A torsion spring lifts the head of our cut-off saw. It surrounds the pivot shaft, and something has to lie between the two so that the coil stays centred and does not grind on the ground journal. That is your part.

The shaft is 15.94 mm in diameter. The arm's fork, whose lugs close off both ends, is 88 mm wide there. The coil is 75 mm long with a 28.5 mm bore, which shrinks to 28 mm as the head comes down. With the head down, the coil leans on your part with 500 to 600 N. Each cut turns the head through 58 degrees and back. Abrasive dust gets in and nobody will oil it. 60,000 a year, and cheap.

Nothing here needs more than a plain tube, so it is sawn from stock acetal tube, with no mould to pay for. Acetal slides on steel without oil and does not rust.

The bore is 17 mm, about 1 mm over the shaft, so it turns freely even with some dust inside. The outside is 25 mm. That leaves 3 mm on the diameter when the coil is wound tightest, so the spring can lean on the sleeve but never clamp it. The wall comes out at 4 mm.

At 86 mm the sleeve fills the fork except for 2 mm of end play, and the whole coil is supported wherever it settles. Spread over the shaft, 600 N / (16 x 86) is 0.44 MPa, which is low for acetal. The coil itself touches along narrow lines, so the wear there should be checked in a life test.

The model, in CadQuery:

```python
"""Spring sleeve."""

import cadquery as cq

SLEEVE_D, SLEEVE_BORE, SLEEVE_L = 25, 17, 86

result = (
    cq.Workplane("XY")
    .circle(SLEEVE_D / 2)
    .circle(SLEEVE_BORE / 2)
    .extrude(SLEEVE_L)
)
```
